The left side of a training robot's upper arm holds two belt drives that fingers and dust must not reach. This part closes that side. Datum: the shoulder axis at (0, 0), with the elbow axis at (0, 230); depth is measured from the arm's middle plane.

- It meets a flat rim at depth 62. The rim's outline wraps circles of radius 53 at (0, 0), 43 at (0, 230) and 45 at (−22, 172), and is hollowed by a radius of 25 about (46, 162).
- M3 threads, 9 mm deep, lie in the rim at (0, −48), (23, 114), (11, 266) and (−56, 105).
- Pulley hubs on both joint axes reach depth 79.
- It comes off for belt service, and gets knocked by students.
- 150 a year, with little money for tools.

A shallow shell of this size would need a large mould, which 150 a year can't repay. Sintered PA12 needs no tool, is tough enough for knocks, and takes paint.

The shell follows the rim's outline and is 21 mm deep, with a 2.5 mm wall. Its inner face lies at depth 80.5, 1.5 mm clear of the pulley hubs. The outer edge is rounded by 5 mm, since people brush against it.

Each screw has its own post, 8.6 mm across, so tightening presses on solid nylon and not on the shell. The heads bear at depth 75, sunk below the surface. An M3 x 20 screw then passes 13 mm of nylon and enters the thread by 7.

The end screws are 314 mm apart, and a print of that length varies: sintered PA12 is commonly held to ±0.3%, which is 0.9 mm here. Round holes of 3.6 mm give 0.3 mm of play at each screw, so a pair of them takes up only 0.6 mm, or 0.2% of the length, and some covers would miss an end screw by 0.3 mm. The hole at (11, 266) is therefore a slot along the arm, 3.6 x 4.4 mm, with a recess of 6.2 x 7 mm for the head and a post of 8.6 x 9.4 mm. That end has 0.7 mm of play, and the pair takes up 1 mm. The two middle screws lie within 164 mm of the lower one, a length that varies by 0.5 mm, so round holes do for them.

The part in FreeCAD (millimetres):

```python
"""Arm cover left."""

import math
import FreeCAD as App
import Part
from FreeCAD import Vector

COARSE = {3: 3.6}  # ISO 273 coarse, for screws that stand far apart in a sintered cover
SKIN = 2.5  # wall of the covers
UPPER_ARM = 230
CHEEK = [(0, 0, 53), (46, 162, -25), (0, UPPER_ARM, 43), (-22, 172, 45)]
CHEEK_RIM = 62
CHEEK_OUT = 83
CHEEK_SCREWS = [(0, -48), (23, 114), (11, 266), (-56, 105)]
CHEEK_SLOT = CHEEK_SCREWS[2]  # slotted, since the length of a sintered cover varies by 0.3%
SLOT_EXTRA = 0.8  # a slot, its recess and its post are so much longer than wide


def discs(points, diameter):
    return [Part.Face(Part.Wire(Part.Circle(Vector(x, 0, z), Vector(0, 1, 0), diameter / 2).toShape())) for x, z in points]


def wrap(circles, grow=0):
    """The outline that runs counter-clockwise round circles (u, v, radius); a negative radius is a hollow."""
    circles, normals, edges = [(Vector(u, 0, v), r + grow) for u, v, r in circles], [], []
    for (p, r), (q, s) in zip(circles, circles[1:] + circles[:1]):
        normals.append(math.atan2(q.z - p.z, q.x - p.x) - math.acos((r - s) / (q - p).Length))
    on = lambda circle, angle: circle[0] + Vector(math.cos(angle), 0, math.sin(angle)) * circle[1]
    for i, circle in enumerate(circles):
        sweep = (normals[i] - normals[i - 1]) % math.tau - math.tau * (circle[1] < 0)
        edges.append(Part.Arc(*(on(circle, normals[i - 1] + sweep * k / 2) for k in range(3))).toShape())
        edges.append(Part.LineSegment(on(circle, normals[i]), on(circles[(i + 1) % len(circles)], normals[i])).toShape())
    return Part.Face(Part.Wire(edges))


def pad(face, start, end):
    """Extrudes from start to end along Y."""
    return face.translated(Vector(0, start, 0)).extrude(Vector(0, end - start, 0))


def slots(points, width):
    """Like discs, but longer along the arm."""
    return [wrap([(x, z - SLOT_EXTRA / 2, width / 2), (x, z + SLOT_EXTRA / 2, width / 2)]) for x, z in points]


def blended(face, start, end, radius):
    """A pad whose far end has rounded edges."""
    form = pad(face, start, end)
    return form.makeFillet(radius, [e for e in form.Edges if abs(e.CenterOfMass.y - end) < 1e-3])


def side_cover(sketch_at, seam, outside, radius, wall, screws, head, hole, slotted=()):
    """A shallow cover with a rounded edge, and a post for each screw; head is where the screws bear, and slotted are those with more play along the arm."""
    def at_screws(size, start, end):
        faces = discs([p for p in screws if p not in slotted], size) + slots(slotted, size)
        return [pad(f, start, end) for f in faces]

    shell = blended(sketch_at(0), seam, outside, radius)
    cavity = blended(sketch_at(-wall), seam, outside - wall, radius - wall)
    # the posts are left standing in the cavity
    cavity = cavity.cut(at_screws(8.6, seam, outside - wall / 2))
    cover = shell.cut(cavity)
    cover = cover.cut(at_screws(hole, seam, outside))
    return cover.cut(at_screws(6.2, head, outside))


CHEEK_HEAD = CHEEK_RIM + 13  # where the M3 x 20 cover screws bear

result = side_cover(lambda grow: wrap(CHEEK, grow), CHEEK_RIM, CHEEK_OUT, 5, SKIN, CHEEK_SCREWS, CHEEK_HEAD, COARSE[3], [CHEEK_SLOT])
Part.show(result)
```
